Each feed roller of a harvester head is a steel drum driven from inside by a hydraulic wheel motor, and this part joins the two. The motor's hub has a flat face of 170 mm diameter, a centring spigot of 80 mm that stands out 10 mm, and six M16 threads on a 130 mm circle, 26 mm deep. The drum has a seat of 257 mm bore, ending at a shoulder level with the hub's face. Peak torque is 1,860 Nm, reversing often, and the drum must run true to the spigot. Chips and wet bark get everywhere. Make 240 a year.

Hub face and drum shoulder lie in one plane, so a flat disc is enough. It is laser cut from S355 and welded into the drum. At 256.65 mm it drops into the seat with 0.35 mm of play.

Welding would spoil a finished centre, so the 80 mm pilot is bored afterwards, true to the drum. Three 6.6 mm holes screw the disc to the mill's table for that.

The thickness is 12 mm: the 10 mm spigot stays below the outer face, and an M16x35 screw enters the hub by 23 of its 26 mm.

Six 30 mm openings lie on a 200 mm circle. Between them about 6 x 75 mm of plate carries the torque: 18,600 N / (450 x 12) = 3.4 MPa in shear. Side loads from the stem also bend the disc, which is to be tested.

The model, in build123d:

```python
"""Roller disc."""

import math
from build123d import *

LEAD_IN = 1
DRUM_SEAT = 257
RING_PLAY = 0.35
HUB_PCD = 130
HUB_PILOT = 80
DISC_T = 12
FIXTURE_PCD = 160  # three holes that screw the disc to the mill's table
CLEAR = {3: 3.4, 4: 4.5, 5: 5.5, 6: 6.6, 8: 9, 10: 11, 12: 13.5, 16: 17.5}
CUT, BOTTOM, TOP = Mode.SUBTRACT, (Align.CENTER, Align.CENTER, Align.MIN), (Align.CENTER, Align.CENTER, Align.MAX)


def polar(radius, angle, centre=(0, 0)):
    return (centre[0] + radius * math.cos(math.radians(angle)), centre[1] + radius * math.sin(math.radians(angle)))


def bolt_circle(diameter, count=6, start=30):
    return [polar(diameter / 2, start + 360 * k / count) for k in range(count)]


def holes(points, diameter):
    """Round holes in the sketch in hand."""
    with Locations(*points):
        Circle(diameter / 2, mode=CUT)


def bores(points, diameter, thickness):
    """Fitting holes through the plate in hand, with a lead-in on both faces."""
    r = diameter / 2
    with Locations(*points):
        Cylinder(r, thickness, align=BOTTOM, mode=CUT)
        Cone(r + LEAD_IN, r, LEAD_IN, align=BOTTOM, mode=CUT)
        with Locations((0, 0, thickness)):
            Cone(r, r + LEAD_IN, LEAD_IN, align=TOP, mode=CUT)


FIXTURE_HOLES = bolt_circle(FIXTURE_PCD, 3, 0)

with BuildPart() as piece:
    with BuildSketch():
        Circle((DRUM_SEAT - RING_PLAY) / 2)
        holes(bolt_circle(HUB_PCD), CLEAR[16])
        holes(bolt_circle(200), 30)
        holes(FIXTURE_HOLES, CLEAR[6])
    extrude(amount=DISC_T)
    bores([(0, 0)], HUB_PILOT, DISC_T)

result = piece.part
```
